Between a robot's elbow and its wrist, two metal shoulders face each other 260.5 mm apart, each with a spigot 69.52 mm across and 22 mm long and a 2 mm radial pin 1.25 mm from the shoulder, both pins on the same side. The part that spans them carries wires inside and a rubber trim ring at each end, 75 mm outside, 71.6 mm inside and 2.5 mm wide. A 5 kg load bends it by 30 N m at the elbow end and 18 N m at the wrist end, which should tilt it by less than 0.3 mrad, and a hard stop may bring 260 N m; 3,000 a year, indoors.

Tilt sets the section. A 6061 tube 75 mm outside with a 3 mm wall bends by 24,000 N mm x 260 mm / (70,000 x 440,000) = 0.20 mrad under the load. Drawn tube comes close to size, so only its ends need machining. Each is bored to 69.6 mm for 23 mm, which leaves a 0.04 mm glue line round the spigot and a 2.7 mm wall. A hard stop gives 260,000 / 10,700 = 24 MPa there, and at most about 56 MPa in the 1.2 mm wall under the trim ring. The ends butt against the shoulders and so set the length. A small notch in each end fits over its pin; both are milled in one set-up, because they decide whether the elbow and wrist axes are parallel. A 72 mm rebate, 2.5 mm long, takes each trim ring. The tube is powder coated outside only, with its bored seats, end faces and notches masked: a coat is 0.06 to 0.1 mm thick, and would fill the glue line and the notches' 0.03 mm of play over the pins.

CAD program (build123d, mm):

```python
"""Forearm tube."""

import math
from build123d import *

SHOULDER_OFFSET = 140.5
FOREARM = 376
WRIST_OFFSET = 102.5
ROTOR_SHIM = 0.2
BRAKE_SHIM = 0.4
LINING, LINING_FRICTION = 0.5, 0.4  # on both faces of a brake star, each with its film of glue
CODE_RING, CODE_GAP = 1, 0.5  # an encoder ring's thickness, and the air between it and its sensor
SEAM_GAP = 0.5  # between a housing and the neck that turns against it
CORD_GROOVE = (0.9, 1.9, 1.2)
SEAL_NOSE = (2, 4)  # the O-ring rides on a nose, so much inside the flange's pilot and so long, and passes the neck's screw holes untouched
BOARD = 1.6
BEND = 3.4  # a lead's bend radius in diameters


class Sizes:
    """A list of named sizes."""

    def __init__(self, **sizes):
        vars(self).update(sizes)


def polar(r, angle, z=0):
    return (r * math.cos(math.radians(angle)), r * math.sin(math.radians(angle)), z)


LARGE_POWER = Sizes(sold="2-pole power connector, 7.2 mm pitch, 45 A", poles=2, pitch=7.2, pin=2.8, wide=15.7, high=8.2, deep=10, grip=5, grams=3)
LARGE_MOTOR = Sizes(sold="3-pole motor connector, 3.5 mm pitch, 30 A", poles=3, pitch=3.5, pin=1.8, wide=12, high=6, deep=9, grip=4, grams=1.5)
SMALL_POWER = Sizes(sold="2-pole power connector, 3 mm pitch, 12 A", poles=2, pitch=3, pin=1.3, wide=7, high=4.6, deep=6, grip=3, grams=0.5)
SMALL_MOTOR = Sizes(sold="3-pole motor connector, 3 mm pitch, 12 A", poles=3, pitch=3, pin=1.3, wide=10, high=4.6, deep=6, grip=3, grams=0.7)
CAN_PLUG = Sizes(sold="3-pole locking signal connector JST GH, 1.25 mm pitch, 1 A", poles=3, pitch=1.25, wide=7, high=4.25, deep=4.05, grip=2.5, grams=0.2)
BRAKE_PLUG, TOOL_PLUG, ENCODER_PLUG = (
    Sizes(sold=f"{n}-pole signal connector JST SH, 1 mm pitch, 1 A", poles=n, pitch=1, wide=n + 2, high=2.9, deep=4.25, grip=2, grams=0.1) for n in (2, 4, 6))
LARGE = Sizes(
    name="Large", joints=(1, 2, 3), rated=137, peak=207, speed=223, pitch=SHOULDER_OFFSET,
    r=59, step=1, mouth=-65.5, port_r=56.5, blend=4.5, band=9, band_r=57, lip=(57, 3.5),
    wave=(-62.5, -57, -38, -28, -36.5, -52, -58),  # height of the barrel's step, every 30 degrees from the port
    slant_z=44.2, slant=14, top=80, cap_r=(59.6, 58), cap_edge=5, cap_relief=1.2, bead=(60.8, 3), cap_wall=2.5,
    post_r=46.5, posts=4, post_start=45, post_m=3, cap_screw=8, cap_seat=77.7, cap_well=3.4,
    mark_at=62.9, mark_screw=(3, 5),
    neck_r=54.5, spigot_r=50, lap=1.5, seam_m=4, seam_screw=12, seam_n=16, seam_at=4, seam_torque=3,
    bore_r=55.4, room_r=52, window=4, cup_room=44,
    nut_r=52, nut_pitch=1, nut=6.5, relief=2, spanner=(48.5, 3, 2.5),
    cross=(35, 50, 13), roller=(42.1, 4.9), out_seal=(40, 45, 4), disc=(39.5, 3.2), nip=0.04, dish=(35, -63), shim_r=40,
    gear=32, teeth_r=40.6, spline_r=55, spline=14, cup=23.8, spline_pcr=50, spline_n=12, spline_start=0, spline_m=5, spline_screw=30,
    boss=(13, 26.5, 7), boss_pcr=20, boss_n=8, boss_m=8, boss_screw=20, washer=1.5,
    wave_web=7, wave_pcr=16.2, wave_n=6, wave_m=3, wave_screw=12, gear_dowel=(4, 30, 7), gear_dowel_at=105, tie_screw=8, ties_at=(195, 345),
    plate=3, case_flange=4, sleeve_r=45.5, lobe_r=3.6, in_seal=(20, 23.5, 4), front=(20, 26, 7), rear=(15, 21, 7), hub_wall=3, coaxial=0.025,
    stator_r=42.5, gap_r=31.5, rotor_bore=25.5, stack=23, winding=5.5, rim=2.2, shaft_bore=12,
    tube=(9, 10), tube_seat=10, tube_seal=(10, 13, 4), tail=(10, 13.5, 4), tail_lip=0.8, output_code=(10, 15.5), motor_code=(17.5, 23),
    hub_r=17.5, hub_flat=16.7, hub_flange=(23, 1.5), clip=(16.5, 1.5, 3.3), clip_gap=0.65, thrust=(24, 1), star=(23.5, 29.5, 2), star_arm=(9, 4.5),
    brake_spring=Sizes(bore=17.75, wide=5.75, strip=0.5, free=1.5, fitted=0.85, newtons=159), brake_shim_r=22.5,  # 147 to 160 N from 0.8 to 1.1
    preload_spring=Sizes(bore=19.4, wide=1.45, strip=0.5, turns=3, waves=4, free=2.9, fitted=2, newtons=178),
    pin_at=28, pin_r=2.5, pull=(1, 1.2), solenoid=(7.5, 15), nose_r=4.5, ears=(11.5, 1.5), ear_screw=5,
    support=3, plate_dowel=(3, 8), board_r=53, standoff=6, stud=8, reader=(43, 22, 30, 7), reader_m=2.5, bridge=(20, -26), gap_pad=(18, 26, 5.5),
    power=LARGE_POWER, motor=LARGE_MOTOR, power_d=5, can_d=2.5, motor_d=5, lead_r=37, lead_at=234, plug_way=(36.5, 9, 7), gallery=49.5, board_hole=12)
SMALL = Sizes(
    name="Small", joints=(4, 5, 6), rated=24, peak=34, speed=237, pitch=WRIST_OFFSET,
    r=38.5, step=0.7, mouth=-47.5, port_r=36.5, blend=5, band=7.5, band_r=37, lip=None,
    wave=(-44.5, -39.5, -30, -31, -38, -43.5, -44.5),
    slant_z=29.2, slant=15, top=55, cap_r=(38.7, 36.5), cap_edge=2, cap_relief=1.8, bead=(40, 3), cap_wall=2,
    post_r=30.5, posts=3, post_start=60, post_m=2.5, cap_screw=5, cap_seat=52.6, cap_well=2.8,
    mark_at=42.5, mark_screw=(2.5, 5),
    neck_r=35, spigot_r=32, lap=1, seam_m=3, seam_screw=10, seam_n=8, seam_at=3.2, seam_torque=1.3,
    bore_r=35, room_r=32.5, window=5, cup_room=27.5,
    nut_r=34, nut_pitch=0.75, nut=5.5, relief=1.5, spanner=(31, 2.5, 2.5),
    cross=(20, 32.5, 10), roller=(26, 3.8), out_seal=(24, 28, 3), disc=(24, 2.1), nip=0.015, dish=(19, -46), shim_r=24,
    gear=17, teeth_r=21.6, spline_r=34, spline=6.5, cup=21.4, spline_pcr=30.5, spline_n=12, spline_start=15, spline_m=3, spline_screw=18,
    boss=(7.5, 16.5, 3.5), boss_pcr=12, boss_n=6, boss_m=5, boss_screw=12, washer=1.2,
    wave_web=3.5, wave_pcr=10.25, wave_n=4, wave_m=2, wave_screw=6, gear_dowel=(2.5, 18, 5), gear_dowel_at=210, tie_screw=6, ties_at=(120, 330),
    plate=2.5, case_flange=3, sleeve_r=27.5, lobe_r=2.8, in_seal=(12.5, 15, 3), front=(12.5, 16, 4), rear=(8.5, 13, 5), hub_wall=1.9, coaxial=0.02,
    stator_r=25, gap_r=17.5, rotor_bore=13, stack=14, winding=4, rim=1.6, shaft_bore=6.6,
    tube=(5, 6), tube_seat=7, tube_seal=(6, 8, 3), tail=(6, 9, 4), tail_lip=0, output_code=(6, 10), motor_code=(11.5, 15.5),
    hub_r=11, hub_flat=10.3, hub_flange=(15.5, 1), clip=(10.5, 1, 2.4), clip_gap=0.55, thrust=(16.7, 0.6), star=(15.5, 20, 1.5), star_arm=(6, 3),
    brake_spring=Sizes(bore=11.2, wide=5.3, strip=0.3, free=1, fitted=0.55, newtons=46), brake_shim_r=15,  # 38 to 47 N from 0.5 to 0.8
    preload_spring=Sizes(bore=11.4, wide=1.45, strip=0.35, turns=2, waves=3, free=2.1, fitted=1.2, newtons=62),
    pin_at=19, pin_r=1.75, pull=(0.8, 0.8), solenoid=(5, 9.5), nose_r=3, ears=(8, 1.2), ear_screw=4,
    support=2, plate_dowel=(2.5, 6), board_r=33.5, standoff=5, stud=6, reader=(28, 13, 18, 4), reader_m=2, bridge=(14.5, -15), gap_pad=(11, 15, 4.5),
    power=SMALL_POWER, motor=SMALL_MOTOR, power_d=3, can_d=2, motor_d=2.5, lead_r=22, lead_at=240, plug_way=(22, 7.8, 5.2), gallery=31, board_hole=7)
READER_AT = 120
SIGNAL_D = 1.5
TUBE_COLLAR = (1.5, 0.8)
GUIDE = Sizes(r=23.3, at=235, wall=1.1, play=0.1, slit=2.2, foot=2, flange=(1.2, 1), ribs=(1.2, 8), end_play=0.3, draft=0.5)
for s in (LARGE, SMALL):  # the stack of a module, as heights on its axis
    s.shoulder = s.mouth - s.band
    s.port = s.pitch + s.shoulder
    s.neck_top = s.mouth - SEAM_GAP + s.lap  # the neck runs on under the housing's rim, so that its screws stand 1.5 diameters from its end
    s.stop_z = s.shoulder + s.seam_at - s.seam_m / 2 - 1.2  # where the flange's pilot stops in the neck
    s.seal_r, s.flange_z = s.spigot_r - SEAL_NOSE[0], s.stop_z - SEAL_NOSE[1]
    s.throat_r, s.throat_z = s.seal_r - 1, s.flange_z - 2.5  # a neck's cored throat runs straight past the O-ring's bore
    s.thread_z = s.mouth + 0.2 + s.lap
    s.groove_z = (s.flange_z + CORD_GROOVE[0], s.flange_z + sum(CORD_GROOVE[:2]))
    s.cross_z = s.mouth + s.nut
    s.disc_z = s.cross_z + s.cross[2]
    s.seat_z = s.disc_z - s.nip
    s.cup_z = s.disc_z + s.disc[1]
    s.spline_z = s.cup_z + s.cup
    s.plate_z = s.spline_z + s.spline
    s.case_z = s.plate_z + s.plate
    s.shaft_z = s.spline_z + s.wave_web
    s.front_z = s.plate_z + s.in_seal[2] + 0.5
    s.stack_z = s.front_z + s.front[2] + 1.5
    s.stack_top = s.stack_z + s.stack
    s.floor_z = s.stack_top + s.winding + 1.5
    s.rear_z = s.stack_top + 0.3 + ROTOR_SHIM
    s.hub_z = s.rear_z + s.rear[2]
    s.wall_z = s.hub_z + s.preload_spring.fitted + 1.2
    s.clip_z = s.wall_z + s.clip_gap
    s.thrust_z = s.clip_z + s.clip[1] + BRAKE_SHIM + s.brake_spring.fitted
    s.star_z = s.thrust_z + s.thrust[1] + LINING
    s.code_z = s.star_z + s.star[2] + LINING + s.hub_flange[1]
    s.tail_z = s.code_z - TUBE_COLLAR[1] - s.tail[2]
    s.shaft_end = s.tail_z - s.tail_lip - 0.5  # the tail bearing stops in the brake hub, on a step or a lip
    s.pilot_top = s.cup_z + s.boss[2] - 1
    s.tube_z = s.pilot_top - s.tube_seat
    s.way_z = s.dish[1] + 2  # where the harness leaves the output flange
    s.support_z = s.code_z + CODE_RING + CODE_GAP
    s.deck_z = s.support_z + s.support
    s.board_z = s.deck_z + s.standoff
    s.board_top = s.board_z + BOARD
    s.post = s.cap_seat - 2 - s.board_top
    s.stroke = s.star[2] + 0.5
    s.rotor_shim, s.brake_shim = (s.rear[0], s.rear[0] + 1.25, ROTOR_SHIM), (s.hub_r, s.brake_shim_r, BRAKE_SHIM)
    s.way_at = GUIDE.at if s is SMALL else s.lead_at  # where the motor's lead leaves its case
    s.lining = (s.hub_r + 0.1, s.hub_flange[0], LINING)
    s.slip = round(LINING_FRICTION * s.brake_spring.newtons * sum(s.lining[:2]) / 1000, 2)  # N m, on both linings
    # Each lead: connector, diameter, where it rises through the board, the way it heads, its run to the plug.
    s.leads = {
        "centre power": (s.power, s.power_d, (0, 0.55 * s.power_d), 90, BEND * s.power_d),
        "port power": (s.power, s.power_d, (s.gallery, s.power_d + 1), 180, BEND * s.power_d),
        "centre CAN": (CAN_PLUG, s.can_d, (-1, -s.can_d), 230, s.board_hole),
        "port CAN": (CAN_PLUG, s.can_d, (s.gallery, -s.power_d - 1), 180, s.board_hole),
        "motor": (s.motor, s.motor_d, polar(s.lead_r, s.lead_at)[:2], 0, BEND * s.motor_d),
        "encoder": (ENCODER_PLUG, SIGNAL_D, polar(s.reader[0] - 2, READER_AT)[:2], 23, 5.5),
        "brake": (BRAKE_PLUG, SIGNAL_D, (-s.pin_at, 2 * s.solenoid[0] + 0.5), 0, s.solenoid[0] + 0.5)}
FORE_R = 37.5
TRIM = 2.5
FORE_WALL = 3
FORE_SPIGOT = 22
FORE_SEAT = 34.8
TRIM_SEAT = 36
FORE_KEY, FORE_KEY_AT, KEY_PLAY = (2, 6), 1.25, 0.03
BEND_END = 68
FORE_TUBE = FOREARM - BEND_END - SMALL.port


def chamfered(points):
    """A line of (r, z) points; a third number breaks that corner by so much."""
    line = []
    for k, point in enumerate(points):
        corner = Vector(*point[:2])
        if len(point) == 2:
            line.append(point)
            continue
        for other in (points[k - 1], points[(k + 1) % len(points)]):
            cut = corner + (Vector(*other[:2]) - corner).normalized() * point[2]
            line.append((cut.X, cut.Y))
    return line


def half_section(outside, inside=None):
    """The section of a round piece between two lines that both rise along z."""
    inside = inside or [(0, outside[0][1]), (0, outside[-1][1])]
    with BuildSketch(Plane.XZ) as section:
        Polygon(*chamfered([*outside, *inside[::-1]]), align=None)
    return section.sketch


def forearm_tube_lines():
    """Each end has a bored seat for its spigot, butts on that spigot's shoulder, and carries its trim ring in a rebate."""
    outside = [(TRIM_SEAT, 0), (TRIM_SEAT, TRIM), (FORE_R, TRIM)]
    inside = [(FORE_SEAT, 0, 0.2), (FORE_SEAT, FORE_SPIGOT + 1), (FORE_R - FORE_WALL, FORE_SPIGOT + 2)]
    return [[*line, *[(r, FORE_TUBE - z, *rest) for r, z, *rest in line[::-1]]] for line in (outside, inside)]


with BuildPart() as tube:
    revolve(half_section(*forearm_tube_lines()), Axis.Z)
    with BuildSketch(Plane.XZ), Locations((0, 0), (0, FORE_TUBE)):  # notches for the keys
        SlotCenterToCenter(2 * FORE_KEY_AT + 0.3, FORE_KEY[0] + KEY_PLAY, rotation=90)
    extrude(amount=-FORE_R, mode=Mode.SUBTRACT)

result = tube.part
```
